- Front shell of a survey drone's fuselage. It houses the pilot's camera and a 5.8 GHz transmitter with its aerial inside, and comes off for access.
- Datum: thrust line; x forward, z up.
- Rear joint at x = 196, 84 mm wide, z −32 to 51. The fuselage's sleeve reaches inside to x = 214, 1.15 mm under the skin, with M3 threads at x = 205 (about y ±37, z 25 and y ±39, z −1).
- A separate tip is glued on in front, along an arc through (x, z) = (251, 32), (257, 9), (252, −8). It has an 11 x 3 mm air slot at z = −3.5.
- Camera 19 x 19 mm, front face at x = 253, z = 9. Its bracket has screw holes at y ±17 and its front face at x = 243.
- Transmitter plate: 3 mm thick, front face at x = 228, holes on a 30.5 mm square about z = 9.
- Rough belly landings; 100 a year.

The shell must let radio through and carry two devices on a double-curved skin. I sinter it from PA12 with a 1.0 mm wall, standing on its open end; moulds make no sense for 100 a year.

Over the sleeve the wall leaves 0.15 mm of play. Four 3.4 mm holes take the M3 screws, each with a flat only 0.15 mm deep for the head, so that 0.85 mm of wall stays under it.

Behind the tip I leave a 1.5 mm wall as a face for the glue. It has a 20 x 20 mm window for the camera, joined to an opening for the air.

Posts grow forward from both devices into the skin, so no separate frame is needed. The transmitter's four are 7 mm thick with 2.3 mm pilot holes, and end at x = 228. The bracket's two are 6 mm thick with 1.7 mm holes, and end at x = 243. The screws of both devices go in from the open rear.

The model, in CadQuery:

```python
"""Nose."""

import math
import cadquery as cq

WALL = 1.0
HULL = [
    (-495, 21, -21, 21, 0, 2.0),
    (-470, 24, -26, 26, 0, 2.2),
    (-420, 29, -31, 33, 0, 2.4),
    (-350, 35, -34, 40, 1, 2.7),
    (-270, 42, -36, 47, 2, 3.0),
    (-180, 49, -38, 54, 4, 3.2),
    (-80, 54, -40, 58, 6, 3.4),
    (20, 55, -41, 60, 6, 3.4),
    (100, 53, -40, 61, 6, 3.3),
    (160, 47, -36, 57, 7, 3.0),
    (200, 41, -31, 50, 8, 2.6),
    (230, 33, -23, 41, 8, 2.3),
    (250, 24, -13, 31, 9, 2.0),
    (260, 15, -4, 23, 9, 2.0),
    (264, 9, 0, 18, 9, 2.0),
]
SECTIONS = [-495, -480, -460, -430, -390, -340, -280, -220, -160, -100, -40, 20, 70, 115, 152, 182, 205, 223, 237, 247, 254, 259, 262, 264]
BOW = HULL[-1][0]
NOSE_JOINT = 196
NOSE_SCREW_X, NOSE_SCREW_ANGLES = 205, (25, -14)
TIP_ARC = [(251, 32), (257, 9), (252, -8)]  # rear edge of the nose tip, from the side
PLY = 3
VTX_AT = (228, 0, 9)
VTX = (36, 36, 3)
VTX_HOLES = 30.5
CAMERA_AT = (253, 0, 9)
CAMERA = (19, 10)
BRACKET_THICK = 2
BRACKET_PITCH = 34
INLET_Z, INLET = -3.5, (11, 3)


def slab(x0, x1):
    return cq.Workplane(origin=(x0, 0, 10)).box(x1 - x0, 260, 160, centered=(False, True, True))


def glide(xs, ys, x):
    """A smooth curve through the points of a table."""
    rates = [(b - a) / (q - p) for a, b, p, q in zip(ys, ys[1:], xs, xs[1:])]
    slopes = [rates[0], *((p * (c - b) + q * (b - a)) / (c - a) for p, q, a, b, c in zip(rates, rates[1:], xs, xs[1:], xs[2:])), rates[-1]]
    k = min(max(sum(v <= x for v in xs) - 1, 0), len(xs) - 2)
    h = xs[k + 1] - xs[k]
    t = (x - xs[k]) / h
    return (1 - t) ** 2 * ((1 + 2 * t) * ys[k] + t * h * slopes[k]) + t * t * ((3 - 2 * t) * ys[k + 1] + (t - 1) * h * slopes[k + 1])


def inward(curve, x, wall, step=0.01):
    return curve(x) - wall * math.hypot(1, (curve(x + step) - curve(x)) / step)


def hull_row(x, wall):
    """Half width, widest line, and (height, fullness) of back and belly, at a depth under the skin."""
    xs, *columns = zip(*HULL)
    half, bottom, top, mid, full = [lambda v, c=c: glide(xs, c, v) for c in columns]
    belly = max(full(x), 2)
    return inward(half, x, wall), mid(x), (inward(top, x, wall) - mid(x), 1.6 + belly / 5), (mid(x) - inward(bottom, x, -wall), belly)


def hull_point(x, angle, wall=0):
    """A point on the right side; the angle runs from -90 at the keel to 90 at the spine."""
    half, mid, back, belly = hull_row(x, wall)
    c, s = math.cos(math.radians(angle)), math.sin(math.radians(angle))
    high, power = back if s > 0 else belly
    r = (abs(c) ** power + abs(s) ** power) ** (-1 / power)
    return cq.Vector(x, -half * r * c, mid + high * r * s)


def on_hull(x, angle):
    """A plane on the skin, with z pointing out and x aft."""
    aft = hull_point(x - 1, angle) - hull_point(x + 1, angle)
    up = hull_point(x, angle + 1) - hull_point(x, angle - 1)
    return cq.Plane(hull_point(x, angle), aft, up.cross(aft))


def hull_ring(x, wall):
    points = [hull_point(x, angle, wall) for angle in range(-90, 91, 15)]
    ways = [cq.Vector(0, -(points[1] - points[0]).Length, 0), cq.Vector(0, (points[-1] - points[-2]).Length, 0)]
    side = cq.Edge.makeSpline(points, tangents=ways, parameters=list(range(len(points))), scale=False)
    return cq.Wire.assembleEdges([side, side.mirror("XZ")])


def hull(wall=0):
    sections = SECTIONS[:-2] if wall > 0 else SECTIONS
    return cq.Workplane(obj=cq.Solid.makeLoft([hull_ring(x, wall) for x in sections]))


SPOT = 0.15  # flat under a nose screw's head


def tip_region(back=0):
    top, middle, chin = [(x - back, z) for x, z in TIP_ARC]
    chin = (chin[0] - back, chin[1] - back)
    return (
        cq.Workplane("XZ")
        .moveTo(*top)
        .threePointArc(middle, chin)
        .lineTo(BOW + 5, chin[1])
        .lineTo(BOW + 5, top[1])
        .close()
        .extrude(40, both=True)
    )


# screws of the video transmitter, from the front face of its plate
vtx_screws = cq.Workplane("YZ", origin=(VTX_AT[0] - VTX[2] + PLY, 0, VTX_AT[2])).rarray(VTX_HOLES, VTX_HOLES, 2, 2)
vtx_posts = vtx_screws.circle(3.5).extrude(30)
vtx_pilots = vtx_screws.circle(1.15).extrude(7.5)

# posts for the camera's bracket
bracket_x = CAMERA_AT[0] - CAMERA[1] - BRACKET_THICK
bracket_posts = (
    cq.Workplane("YZ", origin=(bracket_x + BRACKET_THICK, 0, CAMERA_AT[2]))
    .rarray(BRACKET_PITCH, 1, 2, 1)
    .circle(3)
    .extrude(20)
)
bracket_pilots = (
    cq.Workplane("YZ", origin=(bracket_x, 0, CAMERA_AT[2]))
    .rarray(BRACKET_PITCH, 1, 2, 1)
    .circle(0.85)
    .extrude(10.5)
)

cavity = (
    hull(WALL)
    .intersect(slab(NOSE_JOINT - 1, BOW))
    .cut(tip_region(1.5))
    .cut(vtx_posts)
    .cut(bracket_posts)
)

# window for camera and air
size = CAMERA[0]
window = (
    cq.Workplane("YZ", origin=(BOW, 0, CAMERA_AT[2]))
    .rect(size + 1, size + 1)
    .extrude(-18)
    .union(
        cq.Workplane("YZ", origin=(BOW, 0, INLET_Z + 1))
        .rect(INLET[0], INLET[1] + 2)
        .extrude(-18)
    )
)

nose = (
    hull()
    .intersect(slab(NOSE_JOINT, BOW + 1))
    .cut(tip_region())
    .cut(cavity)
    .cut(bracket_pilots)
    .cut(vtx_pilots)
    .cut(window)
)

for angle in NOSE_SCREW_ANGLES:
    seat = cq.Workplane(on_hull(NOSE_SCREW_X, angle)).workplane(offset=-SPOT)
    shank = seat.circle(1.7).extrude(3, both=True)
    head = seat.circle(3.1).extrude(2)
    screw = shank.union(head)
    nose = nose.cut(screw).cut(screw.mirror("XZ"))

result = nose
```
